Each slot of a servo motor's stator needs insulation between its copper coils and the iron.

The slot runs straight through an 80 mm stack. Measured from the shaft axis, it is 6.2 mm wide at 22.4 mm and 11.2 mm wide at 31.7 mm, where its floor has 0.8 mm corners. Toward the bore it narrows under the tooth tips to a 2.2 mm mouth at 21.5 mm.

- Supply up to 530 V between phases.
- The winding runs at about 100 °C and is switched off at 130 °C.
- Wire is laid by a needle through the mouth, which must stay open.
- The insulation must not slip toward the bore while winding.
- It must cover the edges at both stack ends; the end caps there leave it free to pass, and are 8 mm high.
- 18,000 a year.

Every square millimetre of insulation is lost to copper, so the liner is thin film: PET, 0.2 mm thick, cut flat by laser and folded hot over a form. A moulded lining would need a thicker wall.

It follows the slot's sides and floor with 0.03 mm of play. The bends are 1 mm outside, so they clear the slot's 0.8 mm corners.

At the open side two lips, 2 mm long, fold in under the tooth tips. They stop the liner from sliding into the bore and leave the mouth free for the needle. Since they close the section inward, the lips are folded first.

The liner is 86 mm long. It stands 3 mm past the iron at each end in one unbroken piece, so there is no joint at the stack's sharp edge, where the wire bends. PET has little to spare at the 130 °C cut-out, so the winding's hot spot must be measured.

CAD program (OpenSCAD, mm):

```openscad
// Slot liner.

$fn = 96;

LAM_T = 0.5;
LAMS = 160;
STACK_L = LAM_T * LAMS;
SLOTS = 12;
TOOTH_W = 5.6;
SLOT_MOUTH = 2.2;
SLOT_LIP = 21.5;
SLOT_TOP = 22.4;
SLOT_FLOOR = 31.7;
SLOT_ANGLE = 360 / SLOTS;

// the whole liner stands 3 mm past the iron
LINER_T = 0.2;
LINER_PLAY = 0.03;
LINER_R = 0.8;
LINER_LIP = 2;
LINER_OUT = 3;

function polar(radius, degrees) = radius * [cos(degrees), sin(degrees)];
function unit(v) = v / norm(v);
function reversed(list) = [for (i = [len(list) - 1 : -1 : 0]) list[i]];

// Points of the arc that rounds corner c between its neighbours a and b.
function corner_arc(a, c, b, radius) =
    let (
        u = unit(a - c),
        v = unit(b - c),
        half = acos(u * v) / 2,
        centre = c + unit(u + v) * radius / sin(half),
        from = c + u * radius / tan(half) - centre,
        start = atan2(from.y, from.x),
        sweep = sign(v.x * u.y - v.y * u.x) * (180 - 2 * half),
        steps = ceil($fn * abs(sweep) / 360)
    )
    [for (i = [0 : steps]) centre + polar(radius, start + sweep * i / steps)];

// A face inside (x, y, corner radius) points; radius 0 keeps the corner sharp.
module rounded_outline(points) {
    n = len(points);
    xy = [for (p = points) [p.x, p.y]];
    polygon([
        for (i = [0 : n - 1])
            each points[i][2] == 0
                ? [xy[i]]
                : corner_arc(xy[(i + n - 1) % n], xy[i], xy[(i + 1) % n], points[i][2])
    ]);
}

// Half the slot's width at x from the axis, between parallel teeth.
function slot_half_width(x, inset = 0) =
    x * tan(SLOT_ANGLE / 2) - (TOOTH_W / 2 + inset) / cos(SLOT_ANGLE / 2);

LIP_ANGLE = atan2(slot_half_width(SLOT_TOP) - SLOT_MOUTH / 2, SLOT_TOP - SLOT_LIP);  // of the tooth tip's underside
LIP_BEND = LIP_ANGLE - SLOT_ANGLE / 2;

// Half the liner's outside or inside: the lip's edge, the corner under the tooth tip, the floor's corner.
function liner_line(inset) =
    let (
        top = SLOT_TOP + inset * (sin(SLOT_ANGLE / 2) + tan(LIP_BEND / 2) * cos(SLOT_ANGLE / 2)),
        floor_x = SLOT_FLOOR - inset,
        lip = polar(LINER_LIP - inset * tan(LIP_BEND / 2), LIP_ANGLE)
    )
    [
        [top, slot_half_width(top, inset)] - lip,
        [top, slot_half_width(top, inset)],
        [floor_x, slot_half_width(floor_x, inset)]
    ];

function bent(inset, radius) =
    let (
        line = liner_line(inset),
        half = [for (i = [0 : 2]) [line[i].x, line[i].y, i == 0 ? 0 : radius]]
    )
    concat(half, [for (p = reversed(half)) [p.x, -p.y, p[2]]]);

module section() {
    rounded_outline(concat(
        bent(LINER_PLAY, LINER_R + LINER_T),
        reversed(bent(LINER_PLAY + LINER_T, LINER_R))
    ));
}

module liner() {
    linear_extrude(height = STACK_L + 2 * LINER_OUT, center = true)
        section();
}

liner();
```
